- Covers the battery opening in the underside of a toy. It is opened for every charge, with a tool, and its screw must not come loose from it.
- Datum: centre of the opening, outer face of the base; y along the opening, z inward.
- Opening: about 36 x 57, in a rebate 39 x 60.2 and 2 deep. At the -y end the rebate has a lobe 10.8 wide that reaches y -39.8.
- At the +y end, two windows 6.6 wide at x ±6.5 lead over a ledge. The ledge starts at y 30.8 and is 2 thick, with free room to y 33.2 and z 4.4.
- M3 thread at (0, -34.4), starting at z 4.8 and 4 long, behind a 9.2 bore. Its blind hole ends at z 11.8.
- Screw: M3 x 8, head 5.6 x 2.4, with a 6.5 x 0.5 push-on washer.
- Holds a 44 g pack through knocks and drops.
- 50,000 a year, dry use.

One screw is quicker than two, so the far end hooks in. The door is an injection-moulded ABS plate 2 mm thick and 38.6 mm wide, with 0.2 mm of play all round in the rebate. It laps the opening by about 1.3 mm a side.

Two hooks, each 6 mm wide and 1.5 mm thick, reach 1.8 mm over the ledge. Their tops are at z 3.6, which leaves 0.8 mm to tilt the door in. The edge under each tip is bevelled to find the ledge.

At the other end a cup of 8.8 mm enters the 9.2 mm bore. Its well is 2.5 mm deep, so the 2.4 mm head lies just below the surface. The 1.8 mm floor has a 3.4 mm hole. The washer sits on the cup's inner face at z 4.3 and keeps the screw in the door. The screw's end reaches z 10.5, past the whole thread.

The model, in CadQuery:

```python
"""Battery door. Two hooks at one end, and the cup of its captive screw at the other.

The opening's centre is at x = -41.2 here; y and z are the brief's."""

import cadquery as cq

WALL = 2.0  # the door's plate
CASE_WALL = 1.6  # from the plate's inner face to the hooks' tops
WELL_FLOOR = 1.8
BAY = (-59, -23.4, -28.4, 28.4)  # battery bay
DOOR_LAP = 1.5
DOOR_EAR = 34.4
DOOR_CUP = 4.3
DOOR_X = (BAY[0] + BAY[1]) / 2
DOOR_HOOKS, HOOK_WIDTH, HOOK_REACH = (DOOR_X - 6.5, DOOR_X + 6.5), 6, 2.7
DOOR_SCREW = 3
DOOR_WELL = 6.2


def peg(at, d, z0, z1):
    """A short round without draft."""
    return cq.Workplane("XY", origin=(at[0], at[1], z0)).circle(d / 2).extrude(z1 - z0)


def door_outline():
    x0, x1, y, ear = BAY[0] - DOOR_LAP, BAY[1] + DOOR_LAP, BAY[3] + DOOR_LAP, 5.2
    return [(x1, y), (x0, y), (x0, -y), (DOOR_X - ear, -y), (DOOR_X - ear, -DOOR_EAR - ear), (DOOR_X + ear, -DOOR_EAR - ear), (DOOR_X + ear, -y), (x1, -y)]


DOOR_SCREW_AT = (DOOR_X, -DOOR_EAR)

edge = BAY[3] + DOOR_LAP
hook = [(edge - 2.4, WALL), (edge, WALL), (edge, WALL + 0.1), (edge + HOOK_REACH - 0.6, WALL + 0.1), (edge + HOOK_REACH, WALL + 0.6), (edge + HOOK_REACH, WALL + CASE_WALL), (edge - 2.4, WALL + CASE_WALL)]

door = cq.Workplane("XY").polyline(door_outline()).close().extrude(WALL)
for x in DOOR_HOOKS:
    door = door.union(cq.Workplane("YZ", origin=(x, 0, 0)).polyline(hook).close().extrude(HOOK_WIDTH / 2, both=True))
door = (
    door.union(peg(DOOR_SCREW_AT, DOOR_WELL + 2.6, WALL, DOOR_CUP))
    .cut(peg(DOOR_SCREW_AT, DOOR_WELL, 0, DOOR_CUP - WELL_FLOOR))
    .cut(peg(DOOR_SCREW_AT, DOOR_SCREW + 0.4, 0, DOOR_CUP))
)

result = door
```
